This lid closes a gauge's oval case and carries its cable socket and address switch. Depths are from its outer face; plan from the case's centre.

- Sleeve end 5 mm down: end arcs R21 about (±11.5, 0), front arc R39.1 about (0, 14), back y = 18, recessed 0.7 mm over its middle 36 mm. Screw ports, 5.6 mm across, at (±27.5, 0) for countersunk M3. Foam, 1.5 mm thick, needs a 1 mm gap.
- Socket at (15.5, -9.5): M14 shell from inside, flat 6.5 mm from its axis, rear flange 17.6 mm with O-ring, nut outside.
- Switch at (15.5, 9.5): 16 positions, set by screwdriver. A rubber plug closes the opening: stem 4.8 mm, bead 5.1 mm gripping 1.5 mm down.
- Switch board 10 mm down, held at (5, 10) and (19.5, 2.5).
- Main board's edge 5.3 mm down, pressed by a 3 mm bumper at (-8, 8.7).
- Loads: 100 N along or across the cable, 45 mm above; 200 N sideways by hand.
- IP54, earthed; 3,000 a year.

A snagged cable decides the wall: 100 N x 45 mm = 4.5 N·m enters round the socket. The plate is 2.8 mm there and 4 mm at the screws. I estimate 110 MPa against a yield of about 160, still to be tested. At 2.8 mm the ceiling also squeezes the bumper by 0.5 mm.

A380 die casting forms the rim, pegs, posts and keyed socket hole together. That hole is 14.3 mm at its tightest, with a flat against turning.

Rim and screw collars stand 1 mm past the foam's seat and stop on the sleeve. Pegs straddle its screw ports.

Two posts reach 10 mm down and are drilled and tapped M2 for the switch board. The plug's hole is drilled 4.5 mm, so it grips the stem, and countersunk to 5.3 mm to lead in the bead. A recess behind thins the wall to 1.5 mm, where the bead snaps out. Sixteen ticks, 0.25 mm deep, mark the addresses; the longest is zero.

CAD program (CadQuery, mm):

```python
"""Top cap."""

import cadquery as cq
from math import cos, hypot, radians, sin, sqrt, tan

END_X, END_R = 11.5, 21  # centre and radius of the end arcs
FRONT_Y = 14  # centre of the front arc
FRONT_R = END_R + hypot(END_X, FRONT_Y)
BACK_Y, CORNER_R = 18, 1.5
RECESS_W, RECESS, RECESS_RAMP = 36, 0.7, 1.5
CAP_H = 5
PORT_D = 5.6
CAP_PROUD, CAP_EDGE_R, DRAFT = 0.35, 0.8, 2.5
HOLE_DRAFT, STEP_DRAFT, ROOT_R = 6, 10, 0.8
REBATE, REBATE_IN, STOP_D = 1, 0.6, 5.6  # rim and screw collars meet the sleeve with the foam squeezed 33%
FLOOR = CAP_H - REBATE  # the plate's thickness outside the hollow
TOP_WALL, HOLLOW_W = 2.8, 42  # the top cap bears a sideways tug of 100 N on the cable's plug
PEG_D, PEG_H, PEG_ANGLE, PEG_PLAY = 2.6, 2, 60, 0.15  # two pegs straddle each screw port
PEG = cq.Vector(-cos(radians(PEG_ANGLE)), sin(radians(PEG_ANGLE))) * ((PORT_D + PEG_D) / 2 + PEG_PLAY)
GASKET_W = 3
GASKET_IN = 0.8
SCREW_X = 27.5
SCREWS = [(-SCREW_X, 0), (SCREW_X, 0)]
SCREW_HEAD = 5.5
SCREW_SUNK = 0.3
SINK_D = 5.7
SCREW_LAND = 0.4
SCREW_CLEAR = 3.4
SINK_Z = SCREW_SUNK + SCREW_LAND + (SCREW_HEAD - SCREW_CLEAR) / 2
HOLE_PLAY = 0.15  # a side, where the hole is tightest round the socket
SOCKET = cq.Vector(15.5, -9.5)
SHELL_D = 14
SHELL_FLAT, SHELL_FLANGE_D = 6.5, 17.6
DIAL = cq.Vector(SOCKET.x, -SOCKET.y)
ADDRESSES, TICK_R, TICK_W, TICK_DEPTH = 16, 4.1, 0.5, 0.25
TICK_L, QUARTER_L, ZERO_L = 1, 1.6, 3
DIAL_HOLE, DIAL_MOUTH, DIAL_WALL, DIAL_RECESS_D = 4.5, 5.3, 1.5, 6.2
POSTS, POST_H, POST_D = [(5, 10), (19.5, 2.5)], 10, 5
POST_SCREW, POST_CORE, POST_TAP, POST_DRILL = 2, 1.6, 5.5, 7


def outline(grow):
    """The case's plan, grown or shrunk. Inside the wall the back runs straight along the recess."""
    end_r, front_r = END_R + grow, FRONT_R + grow
    reach = front_r / hypot(END_X, FRONT_Y)
    blend = (END_X * reach, FRONT_Y - FRONT_Y * reach)
    floor = BACK_Y - RECESS + grow
    back = floor + RECESS if grow >= 0 else floor
    corner = (END_X + sqrt(end_r**2 - back**2), back)
    ramp = [(RECESS_W / 2 + RECESS_RAMP, back), (RECESS_W / 2, floor)] if grow >= 0 else []
    plan = (
        cq.Workplane("XY")
        .polyline([corner, *ramp, *[(-x, y) for x, y in reversed([corner, *ramp])]])
        .threePointArc((-END_X - end_r, 0), (-blend[0], blend[1]))
        .threePointArc((0, FRONT_Y - front_r), blend)
        .threePointArc((END_X + end_r, 0), corner)
        .close()
        .val()
    )
    return plan.fillet2D(CORNER_R, [v for v in plan.Vertices() if v.Y > 0])


def drafted(plan, height, draft):
    """A plan on z = 0 drawn up or down to the height, narrowing by the draft."""
    end = plan.offset2D(-abs(height) * tan(radians(draft)), "intersection")[0]
    return cq.Workplane(obj=cq.Solid.makeLoft([plan, end.translate(cq.Vector(0, 0, height))], True))


def cap_plate():
    """The plate before it is turned over: the outer face on z = 0, the rim upward."""
    plan = outline(CAP_PROUD)
    rim = cq.Workplane("XY").add(plan).toPending().extrude(REBATE).translate((0, 0, FLOOR))
    cap = (
        drafted(plan, -FLOOR, DRAFT)
        .translate((0, 0, FLOOR))
        .faces("<Z")
        .edges()
        .fillet(CAP_EDGE_R)
        .union(rim)
    )
    # the gasket's rebate
    cap = cap.cut(drafted(outline(-REBATE_IN), -REBATE, HOLE_DRAFT).translate((0, 0, CAP_H)))

    # the screws clamp through these collars
    lobe_r = (PEG_D + 0.8) / 2
    inner, outer = PEG.x - lobe_r, PEG.x + lobe_r
    neck = sqrt((STOP_D / 2) ** 2 - outer**2)
    collar = (
        cq.Workplane("XY", origin=(SCREW_X, 0, FLOOR))
        .moveTo(outer, -neck)
        .threePointArc((STOP_D / 2, 0), (outer, neck))
        .lineTo(outer, PEG.y)
        .threePointArc((PEG.x, PEG.y + lobe_r), (inner, PEG.y))
        .lineTo(inner, -PEG.y)
        .threePointArc((PEG.x, -PEG.y - lobe_r), (outer, -PEG.y))
        .close()
        .extrude(REBATE, taper=HOLE_DRAFT)
    )
    cap = cap.union(collar).union(collar.rotate((0, 0, 0), (0, 0, 1), 180))

    # pegs locate the sleeve
    cap = cap.union(
        cq.Workplane("XY", origin=(0, 0, CAP_H))
        .rarray(2 * (SCREW_X + PEG.x), 2 * PEG.y, 2, 2)
        .circle(PEG_D / 2)
        .extrude(PEG_H, taper=STEP_DRAFT)
    )

    # the whole cone of each head bears and seals
    cone = (SINK_D - SCREW_CLEAR) / 2
    screw = (
        cq.Workplane("XZ")
        .polyline(
            [
                (0, 0),
                (SINK_D / 2 + 0.1, 0),
                (SINK_D / 2, SINK_Z - cone),
                (SCREW_CLEAR / 2, SINK_Z),
                (SCREW_CLEAR / 2 + 0.2, CAP_H),
                (0, CAP_H),
            ]
        )
        .close()
        .revolve(360, (0, 0, 0), (0, 1, 0))
    )
    for x, y in SCREWS:
        cap = cap.cut(screw.translate((x, y, 0)))
    return cap


cap = cap_plate().rotate((0, 0, 0), (0, 1, 0), 180)

# the hollow leaves a land as wide as the gasket
hollow_r = FRONT_R - GASKET_IN - GASKET_W
hollow_back = BACK_Y - RECESS - GASKET_IN - GASKET_W
hollow_front = FRONT_Y - sqrt(hollow_r**2 - (HOLLOW_W / 2) ** 2)
hollow = (
    cq.Workplane("XY")
    .polyline(
        [
            (HOLLOW_W / 2, hollow_front),
            (HOLLOW_W / 2, hollow_back),
            (-HOLLOW_W / 2, hollow_back),
            (-HOLLOW_W / 2, hollow_front),
        ]
    )
    .threePointArc((0, FRONT_Y - hollow_r), (HOLLOW_W / 2, hollow_front))
    .close()
    .val()
)
hollow = hollow.fillet2D(CORNER_R, hollow.Vertices())
cap = cap.cut(
    drafted(hollow, FLOOR - TOP_WALL, STEP_DRAFT)
    .translate((0, 0, -FLOOR))
    .faces(">Z")
    .edges()
    .fillet(ROOT_R)
)

# seat of the socket's flange and O-ring
cap = cap.cut(
    cq.Workplane("XY", origin=(SOCKET.x, SOCKET.y, -FLOOR))
    .circle(SHELL_FLANGE_D / 2 + 0.4)
    .extrude(FLOOR - TOP_WALL, taper=STEP_DRAFT)
)

# posts of the top board
post = drafted(cq.Workplane("XY").circle(POST_D / 2).val(), TOP_WALL - POST_H, 2)
for x, y in POSTS:
    cap = cap.union(post.translate((x, y, -TOP_WALL)))
for diameter, depth in ((POST_SCREW, POST_TAP), (POST_CORE, POST_DRILL)):
    cap = cap.cut(
        cq.Workplane("XY", origin=(0, 0, -POST_H))
        .pushPoints(POSTS)
        .circle(diameter / 2)
        .extrude(depth)
    )

# the socket's hole: its flat keys the socket
mouth = HOLE_PLAY + TOP_WALL * tan(radians(HOLE_DRAFT))
socket = (
    cq.Sketch()
    .circle(SHELL_D / 2 + mouth)
    .push([(0, SHELL_FLAT + mouth + SHELL_D / 2)])
    .rect(SHELL_D, SHELL_D, mode="s")
    .reset()
    .faces()
    .val()
    .outerWire()
)
cap = cap.cut(drafted(socket, -TOP_WALL, HOLE_DRAFT).translate(SOCKET))

# room for the plug's bead
cap = cap.cut(
    cq.Workplane("XY", origin=(DIAL.x, DIAL.y, -TOP_WALL))
    .circle(DIAL_RECESS_D / 2)
    .extrude(TOP_WALL - DIAL_WALL, taper=STEP_DRAFT)
)

# the countersink leads the plug in
cap = (
    cap.copyWorkplane(cq.Workplane("XY"))
    .pushPoints([(DIAL.x, DIAL.y)])
    .cskHole(DIAL_HOLE, DIAL_MOUTH, 90)
)

# a tick for each address, counted clockwise from the longest; every fourth is longer
for address in range(ADDRESSES):
    length = ZERO_L if address == 0 else QUARTER_L if address % (ADDRESSES // 4) == 0 else TICK_L
    tick = cq.Workplane("XY", origin=(TICK_R, 0, 0)).rect(length, TICK_W, centered=(False, True)).val()
    cap = cap.cut(
        drafted(tick, -TICK_DEPTH, 15)
        .rotate((0, 0, 0), (0, 0, 1), -90 - address * 360 / ADDRESSES)
        .translate(DIAL)
    )

result = cap
```
